On a drone's deck a fuel pump stands right behind a circuit board that carries 50 V. If a hose leaks, or rain blows in from the engine bay, the liquid must not run on to the board. Design the barrier between them. Two round posts, 8 mm in diameter and much taller than the barrier, stand 42 mm either side of the centre line. From the line through them, the board begins 9 mm ahead and the pump 9 mm behind. The board is 112 mm wide and stands 6 mm above the deck, which is 126 mm wide here. Screw heads 5.7 mm across lie 4 mm ahead of that line, 58.5 mm either side. Thick generator leads cross from about 35 mm above the deck. No screws may be added to the deck. One per aircraft, 60 a year.

The posts can hold the barrier up, so it has two eyes that slide down over them. They are 14 mm tall with an 8.4 mm bore, 0.2 mm of room all round. No screw is needed. A foot along the bottom, 2 mm thick, gives a bed of sealant something to grip, and that seals the wall to the deck.

The wall is 2 mm thick and stands 5 to 7 mm ahead of the line through the posts, which leaves 2 mm to the board. That close to 50 V it should not conduct, so it is nylon rather than bent sheet.

Its length of 110 mm ends 0.6 mm short of the screw heads. That alone would leave 8 mm of deck open at each end, where a leak could run round the wall and under the board. So a strip along the foot's rear edge, 2 mm wide and 2 mm high, runs on to both edges of the deck, 126 mm in all. It passes 1.15 mm behind the screw heads and is bedded in the same fuel-proof sealant, so a leak along the deck runs off at the side. The board is also 1 mm wider than the wall at each end, and a splash there could still catch its corners.

Between its ends, at 28 mm high, the wall stops liquid that runs along the deck or splashes up from it, and still passes under the leads. A jet from higher up could clear it.

PA12 powder printing makes wall, foot and eyes in one piece, with no mould to pay for at 60 a year.

The part in CadQuery (millimetres):

```python
"""Splash wall. Parts the pump and the engine bay from the boards. Its eyes go over the two posts, and its foot is bedded in sealant.
x runs forward from the aircraft's middle, so the line through the posts is at x = -106; z = 0 is the top of the deck."""

import cadquery as cq

POST_D = 8
SPLASH_X = -100
SPLASH_SIZE = (2, 110, 28)
THUMB_AT = (-106, 42)
DECK_W = 126


def both(points):
    """Each point and its mirror image across the centre line."""
    return [(p[0], side * p[1], *p[2:]) for p in points for side in (1, -1)]


thickness, width, height = SPLASH_SIZE

wall = cq.Workplane("XY", origin=(SPLASH_X, 0, 0)).box(thickness, width, height, centered=(True, True, False))
foot = cq.Workplane("XY", origin=(THUMB_AT[0], 0, 0)).box(
    SPLASH_X - THUMB_AT[0], width, thickness, centered=(False, True, False)
)
# behind the screw heads to the deck's edges, on sealant all along
strip = cq.Workplane("XY", origin=(THUMB_AT[0] - thickness, 0, 0)).box(
    thickness, DECK_W, thickness, centered=(False, True, False)
)
eyes = cq.Workplane("XY").pushPoints(both([THUMB_AT])).circle((POST_D + 2 * thickness + 0.4) / 2).extrude(height / 2)
bores = cq.Workplane("XY").pushPoints(both([THUMB_AT])).circle((POST_D + 0.4) / 2).extrude(height)

result = wall.union(foot).union(strip).union(eyes).cut(bores)
```
